A drone's stabilised camera hangs in a forked nose from this piece, by four rubber dampers. It lies on a plane that slopes 5.5 degrees down to the front; measured back along the slope from the fork's tips, and sideways from the centreline (mm), 2.2 mm screws hold it at 9 back, ±60.7, and 132.6 back, ±24, and the dampers hang at 31.1 back, ±62, and 114 back, ±35. Each damper has a neck of 4 between heads of 8.8 and should go in and out without cutting or stretching. A 20 g knock pulls 16 N at each front damper and 10 N at each rear one. The camera swings through everything within 55 of the centreline over the front 70, and the piece is open to the weather; 10,000 a year.

All screws and dampers lie in one plane, so a flat plate does the job, and at this volume I stamp it from 1.52 mm 5052-H32 strip, then tumble and anodise it against the weather. A casting would need thicker walls and gain nothing.

The plan is a U open to the front, which leaves the camera its swing. The limbs are about 8 mm wide where they splay and widen to 13 mm at the front dampers. There the damper's opening leaves some 6 mm of metal. With the limb resting on its two screws, the knock bends it by about 320 N mm, which makes 140 MPa in that section. The alloy yields near 190, so I wouldn't narrow it.

Each damper sits in a 4 mm hole with a 3 mm slot to the plate's edge. The soft neck squeezes through the slot sideways and stays in the hole; its heads never have to pass. Slots are punched at one station, holes and outline at the next, so the narrow punches stay supported.

CAD program (build123d, mm):

```python
"""Top frame. X = 0 at the fork's tips and runs forward along the slope; Z = 0 is the underside. The x values listed below are level ones, with the tips at 192."""

import math
from build123d import *

RIGHT, LEFT = -1, 1
SIDES = (RIGHT, LEFT)
SHEET = 1.52  # aluminium strip
PASSAGE = 2.5
RAIL_SLOPE = 5.5
RAIL_TIP_X = 192
RAIL_SCREWS = [(60, 24), (183, 60.7)]
DAMPER_HOLE = 4
DAMPER_SLOT = 3
DAMPERS = [(x, side * y, side * mouth) for x, y, mouth in ((78.5, 35, 1), (161, 62, -1)) for side in SIDES]  # x, y, and the side from which it slides into its slot


def tan(angle):
    return math.tan(math.radians(angle))


def both(half):
    """A whole outline, anticlockwise, from its left half."""
    return [(x, -y, *r) for x, y, *r in half] + list(reversed(half))


def oblong(x0, x1, y, centre=0):
    return [(x0, centre - y), (x1, centre - y), (x1, centre + y), (x0, centre + y)]


def ring(plan, z=0, r=3, inset=0, plane=Plane.XY):
    """The outline at height z, drawn in by inset, with round corners."""
    given = [Vector(p[0], p[1]) for p in plan]
    count = len(given)
    ways = [(given[(k + 1) % count] - given[k]).normalized() for k in range(count)]
    inward = [Vector(-w.Y, w.X) for w in ways]
    corners = [given[k] + (inward[k - 1] + inward[k]) * (inset / (1 + ways[k - 1].dot(ways[k]))) + Vector(0, 0, z) for k in range(count)]
    arcs = []
    for k, corner in enumerate(corners):
        turn = math.atan2(ways[k - 1].cross(ways[k]).Z, ways[k - 1].dot(ways[k]))
        radius = max((plan[k][2] if len(plan[k]) > 2 else r) - math.copysign(1, turn) * inset, 0.4)
        room = 0.48 * min((corner - corners[k - 1]).length, (corner - corners[(k + 1) % count]).length)
        reach = min(radius * math.tan(abs(turn) / 2), room)
        crown = corner + (ways[k] - ways[k - 1]).normalized() * reach * math.tan(abs(turn) / 4)
        arcs.append([plane.from_local_coords(p) for p in (corner - ways[k - 1] * reach, crown, corner + ways[k] * reach)])
    return Wire([edge for k in range(count) for edge in (Edge.make_three_point_arc(*arcs[k]), Edge.make_line(arcs[k][2], arcs[(k + 1) % count][0]))])


def slab(plan, z0, z1, r=1, draft=0, inset=0, plane=Plane.XY):
    """The outline raised from z0 to z1, narrowing by its draft."""
    if not draft:
        return Solid.extrude(Face(ring(plan, z0, r, inset, plane)), plane.z_dir * (z1 - z0))
    return Solid.make_loft([ring(plan, z0, r, inset, plane), ring(plan, z1, r, inset + abs(z1 - z0) * tan(draft), plane)], True)


def post(at, root, tip, d, draft=0.7):
    """An upright boss, or the core of a hole: d at its tip, growing toward its root."""
    plane = Plane((*at[:2], root), x_dir=(1, 0, 0), z_dir=(0, 0, tip - root))
    if not draft:
        return Solid.make_cylinder(d / 2, abs(tip - root), plane)
    return Solid.make_cone(d / 2 + abs(tip - root) * tan(draft), d / 2, abs(tip - root), plane)


def bore(d, z0, z1, at=(0, 0)):
    return post(at, z0, z1, d, 0)


def rib(x0, x1, y, root, tip, thick=1, draft=0.7):
    """An upright rib along X, as thick as given at its tip."""
    grow = abs(tip - root) * tan(draft)
    return Solid.make_loft([Wire.make_polygon([(*p, z) for p in oblong(x0 - more, x1 + more, thick / 2 + more, y)]) for z, more in ((root, grow), (tip, 0))], True)


def rib_between(start, end, root, tip, thick, draft):
    run = Vector(end) - Vector(start)
    return rib(0, run.length, 0, root, tip, thick, draft).rotate(Axis.Z, math.degrees(math.atan2(run.Y, run.X))).translate(start)


def rail_run(x):
    """The place of a level x along the slope: 0 at the fork's tips, negative behind them."""
    return (x - RAIL_TIP_X) / math.cos(math.radians(RAIL_SLOPE))


def rail_plan(back, front, tip, extra=()):
    """The plate's U, along the slope."""
    half = [(back, 29 if back < 70 else 40.5), *([(72, 40.5)] if back < 70 else []), (93, 41.5), (117, 66), *tip, (120, 57.5), (97, 34), (front, 29), *extra]
    return both([(rail_run(p[0]), *p[1:]) for p in half])


def damper_slots():
    """From each damper's hole out over the plate's edge."""
    return [((rail_run(x), y), (rail_run(x), y + 7 * mouth)) for x, y, mouth in DAMPERS]


def damper_seats():
    return [shape for at, end in damper_slots() for shape in (bore(DAMPER_HOLE, -1, 3, at), rib_between(at, end, -1, 3, DAMPER_SLOT, 0))]


TOP_FRAME_PLAN = rail_plan(55, 86, [(161, 70.5, 40), (190, 64.4, 1.5), (190, 57, 1.5), (155, 57)])

with BuildPart() as frame:
    add(slab(TOP_FRAME_PLAN, 0, SHEET, r=4))
    add(damper_seats(), mode=Mode.SUBTRACT)
    add([bore(PASSAGE, -1, 3, (rail_run(x), side * y)) for x, y in RAIL_SCREWS for side in SIDES], mode=Mode.SUBTRACT)

result = frame.part
```
